Two upright plates, 200 mm apart, form each of the six bays of a waste grab and hold a tine's hinge and the top of its hydraulic cylinder; 480 plates are needed a year. Measured as radius from the grab's axis and height above the hinge, the 70 mm hinge pin is at (625, 0) and the cylinder's top pin at (532, 1,141), in a boss with an 80 mm spigot; the plate meets a drum 418 mm out from height 110 to 815, a floor at 90 to 110, and a head flange of 575 mm radius at 1,285. Three more parts are welded to its faces: a 60 mm square bar across the bay, centred at (601, 215), that the open tine lies on; a 30 mm brace across the bay from the top boss up to the head flange; and, outside the bay, a 15 mm stay at height 785 to 800 that reaches 490 mm out. A screwed cover lies on its sloping front edge from (700, 1,030) to (860, 585), and each pin is kept by a bolted flag, M16 at (525, 0) and M12 at (532, 1,066). The cylinder puts 71 kN into each plate and the hinge up to 84 kN, in wet refuse.

Everything this plate joins meets its edges, its holes or its flat faces, so it is a flat 20 mm S355 cutting, made by laser. Its outline follows the drum, the head flange and the cover, and ends below in a lobe that leaves at least 85 mm from the hinge seat to the plate's edge. There 84 kN bears on 18 mm between the chamfers: 84,000 / (70 × 18) = 67 MPa.

Between the pins the load is mostly a straight pull, so the middle can go. A five-sided window, 600 mm high with corners of 40 to 80 mm radius, saves about 15 kg and opens the bay for hoses. The strips beside it are at least 132 and 94 mm wide, and 71 kN over both is 16 MPa on average, before bending.

The hinge seat is bored in line through both plates after welding, which would otherwise pull it out of true. The flag threads go through the plate, and two M8 threads for the cover go into its front edge.

The part in build123d (millimetres):

```python
"""Cheek."""

from math import atan2, cos, degrees, radians, sin, sqrt
from build123d import *

HINGE_R = 625
LEAD_IN = 1
WELD_PLAY = 0.4
ROD_PIN = (150, 295)
HINGE_PIN_D = 70
EYE_PIN_D = 50
FLAGS = {HINGE_PIN_D: (110, 100, 16), EYE_PIN_D: (80, 75, 12)}  # ring, reach, bolt
ROD_FLAG_TURN, TOP_FLAG_TURN, HINGE_FLAG_TURN = 15, -90, 180
EYE_BOSS_SPIGOT = 80
CYLINDER_L = 880
LEAN = 16
DRUM_R = 430
FLOOR_Z = 90
BAY_W, CHEEK_T = 200, 20
HEAD_Z = 1285
COVER_TOP, COVER_FOOT = (700, 1030), (860, 585)
CHEEK_CROWN, CHEEK_LOBE, CHEEK_HEEL, LOBE_R = 565, (735, -120), (560, -120), 110
WINDOW = [(550, 865, 40), (655, 865, 50), (760, 560, 80), (700, 265, 80), (550, 265, 70)]
COVER_SCREW_PITCH = 360
COVER_TAP = 20
CHEEK_IN = sqrt(DRUM_R**2 - (BAY_W / 2) ** 2)


def polar(r, angle, about=(0, 0)):
    return about[0] + r * cos(radians(angle)), about[1] + r * sin(radians(angle))


ROD_PIN_AT = (HINGE_R + ROD_PIN[0], ROD_PIN[1])
TOP_PIN = polar(CYLINDER_L, 90 + LEAN, ROD_PIN_AT)
COVER_SLOPE = degrees(atan2(COVER_FOOT[1] - COVER_TOP[1], COVER_FOOT[0] - COVER_TOP[0]))
COVER_MID = ((COVER_TOP[0] + COVER_FOOT[0]) / 2, (COVER_TOP[1] + COVER_FOOT[1]) / 2)
COVER_SCREWS = [polar(way * COVER_SCREW_PITCH / 2, COVER_SLOPE, COVER_MID) for way in (-1, 1)]
FLAG_HOLES = {"hinge": polar(FLAGS[HINGE_PIN_D][1], HINGE_FLAG_TURN, (HINGE_R, 0)), "top": polar(FLAGS[EYE_PIN_D][1], TOP_FLAG_TURN, TOP_PIN),
              "rod": polar(FLAGS[EYE_PIN_D][1], ROD_FLAG_TURN, ROD_PIN), "spreader": (0, FLAGS[EYE_PIN_D][1])}
CUT = Mode.SUBTRACT
UP = (Align.CENTER, Align.CENTER, Align.MIN)


def disc(d, z0, z1, mode=Mode.ADD):
    """A round step between two heights."""
    with Locations((0, 0, min(z0, z1))):
        Cylinder(d / 2, abs(z1 - z0), align=UP, mode=mode)


def holes(d, places, z0, z1):
    with Locations(*places):
        disc(d, z0, z1, CUT)


def rims(part, d, *heights):
    """The round edges of diameter d at these heights."""
    return [e for e in part.edges().filter_by(GeomType.CIRCLE) if abs(2 * e.radius - d) < 1e-4 and any(abs(e.arc_center.Z - z) < 1e-4 for z in heights)]


def outline(*corners):
    """A closed outline through corners (x, y), or (x, y, radius) where it is rounded."""
    with BuildSketch() as sketch:
        with BuildLine():
            Polyline(*[c[:2] for c in corners], close=True)
        make_face()
        for x, y, radius in (c for c in corners if len(c) == 3):
            fillet(sketch.vertices().sort_by_distance((x, y, 0))[0], radius)
    face = sketch.face()
    return face if face.normal_at().Z > 0 else -face


with BuildPart() as part:
    with BuildSketch():
        add(outline((CHEEK_IN, FLOOR_Z - CHEEK_T), (*CHEEK_HEEL, LOBE_R), (*CHEEK_LOBE, LOBE_R), COVER_FOOT, COVER_TOP, (CHEEK_CROWN, HEAD_Z), (CHEEK_IN, HEAD_Z)))
        add(outline(*WINDOW), mode=CUT)
    extrude(amount=CHEEK_T, dir=(0, 0, 1))
    holes(HINGE_PIN_D, [(HINGE_R, 0)], 0, CHEEK_T)
    chamfer(rims(part, HINGE_PIN_D, 0, CHEEK_T), LEAD_IN)
    holes(EYE_BOSS_SPIGOT + WELD_PLAY, [TOP_PIN], 0, CHEEK_T)
    holes(FLAGS[HINGE_PIN_D][2], [FLAG_HOLES["hinge"]], 0, CHEEK_T)
    holes(FLAGS[EYE_PIN_D][2], [FLAG_HOLES["top"]], 0, CHEEK_T)
    with Locations(*[Pos(*at, CHEEK_T / 2) * Rot(0, 0, COVER_SLOPE) * Rot(90, 0, 0) for at in COVER_SCREWS]):
        disc(8, -1, COVER_TAP, CUT)
        disc(6.8, -1, COVER_TAP + 4, CUT)

result = part.part
```
